A wire feeder rides behind a robot's elbow, and this part carries it. x runs rearward from the front screws on the elbow's pad, along the centreline; heights are above the pad.

- Pad: four M6 threads at x = 0 and 46, 14 mm each side; 4 mm dowels at x = 10 and 55. It ends near x = 62.
- Feeder: its foot is 52 mm wide and starts 6.5 mm up. M5 threads in both flanks at x = 96 and 192, 15.5 mm up.
- The feeder must shift 8 mm each way to suit the torch cable, and have a second place 32 mm farther back.
- Gas valve on the centreline: M3 screws at x = 2 and 40. From its base, a 7 mm nipple leaves sideways 17 mm up at x = 21.
- Load 150 N at x = 175.
- 1,000 a year.

The load hangs 129 mm behind the rear pad screws, and 40 mm more when the feeder is in its second place and shifted fully back, which makes 150 × 169 = 25 N m. A flat strip would sag, so the part is a channel: 3 mm S235, laser-cut and bent, 58.5 mm wide outside, to hold the 52 mm foot between its flanges. At the rear screw holes the stress is then about 78 MPa, a third of the steel's yield strength.

The flanges stand 52.5 mm apart. Exactly 52 mm would leave nothing for paint and the tolerance of the bends, and the foot might not go in. The feeder's screws draw the flanges against the foot, about 0.25 mm on each side.

The flanges are 24 mm high beside the feeder but only 15 mm beside the valve. There the nipple passes over the edge with 1.5 mm to spare. The inside bend radius is 3 mm, so the bends end 6 mm up, below the foot.

Each flange has five slots, 32 mm apart and 16 mm between end centres. They give the 8 mm shift each way, and the feeder can also move back by one slot.

One dowel hole is reamed to 4.02 mm. The other is a slot along x, so it only keeps the bracket straight and the two cannot fight. The valve's M3 threads are cut in the web.

CAD program (CadQuery, mm):

```python
"""Feeder bracket. Its x = 0 lies 4 mm ahead of the front pad screws, so each x here is 4 more than in the brief; z = 0 is the pad's face."""

import cadquery as cq

CLEAR = {3: 3.4, 4: 4.5, 5: 5.5, 6: 6.6, 8: 9, 10: 11}
PLATE = 3  # thickness of the sheet
SLIP = 0.02  # play of the front dowel in its round hole


def grid(width, height, u=0, v=0):
    return [(u + a * width / 2, v + b * height / 2) for a, b in ((-1, -1), (1, -1), (1, 1), (-1, 1))]


BRACKET_W, BRACKET_H, BRACKET_X = 58.5, (15, 24), (-5, 66, 258)  # 0.5 wider inside than the feeder's foot; the flanges are low beside the gas valve
BRACKET_SCREWS = grid(46, 28, 27, 0)
BRACKET_DOWEL, BRACKET_DOWELS = (4, 8), [(14, 0), (59, 0)]  # they keep the feeder in line
DOWEL_SLOT = (2, BRACKET_DOWEL[0] + 0.2)  # centres and width: the second dowel holds the bracket sideways only
SLOT_Z, SLOT_X = 15.5, (100, 132, 164, 196, 228)
VALVE_SCREW_D = 3
VALVE_HOLES = [(25 - 19, 0), (25 + 19, 0)]

start, step, end = BRACKET_X
low, high = BRACKET_H

# the bent channel, with both flanges at full height
inside = (
    cq.Workplane("XY", origin=(start, 0, PLATE))
    .box(end - start, BRACKET_W - 2 * PLATE, high - PLATE, centered=(False, True, False))
    .edges("|X and <Z")
    .fillet(PLATE)
)
bracket = (
    cq.Workplane("XY", origin=(start, 0, 0))
    .box(end - start, BRACKET_W, high, centered=(False, True, False))
    .edges("|X and <Z")
    .fillet(2 * PLATE)
    .cut(inside)
)

# the low part of the flanges
relief = (
    cq.Workplane("XZ")
    .polyline([(start, low), (step, low), (step + high - low, high), (start, high)])
    .close()
    .extrude(BRACKET_W, both=True)
)

# the feeder settles along the torch cable
slots = (
    cq.Workplane("XZ")
    .pushPoints([(x, SLOT_Z) for x in SLOT_X])
    .slot2D(16 + CLEAR[5], CLEAR[5])
    .extrude(BRACKET_W, both=True)
)
bracket = bracket.cut(relief).cut(slots)

# holes in the web
result = (
    bracket.copyWorkplane(cq.Workplane("XY", origin=(0, 0, PLATE)))
    .pushPoints(BRACKET_SCREWS)
    .hole(CLEAR[6])
    .pushPoints(VALVE_HOLES)
    .hole(VALVE_SCREW_D)
    .pushPoints(BRACKET_DOWELS[:1])
    .hole(BRACKET_DOWEL[0] + SLIP)
    .pushPoints(BRACKET_DOWELS[1:])
    .slot2D(sum(DOWEL_SLOT), DOWEL_SLOT[1])
    .cutBlind(-PLATE)
)
```
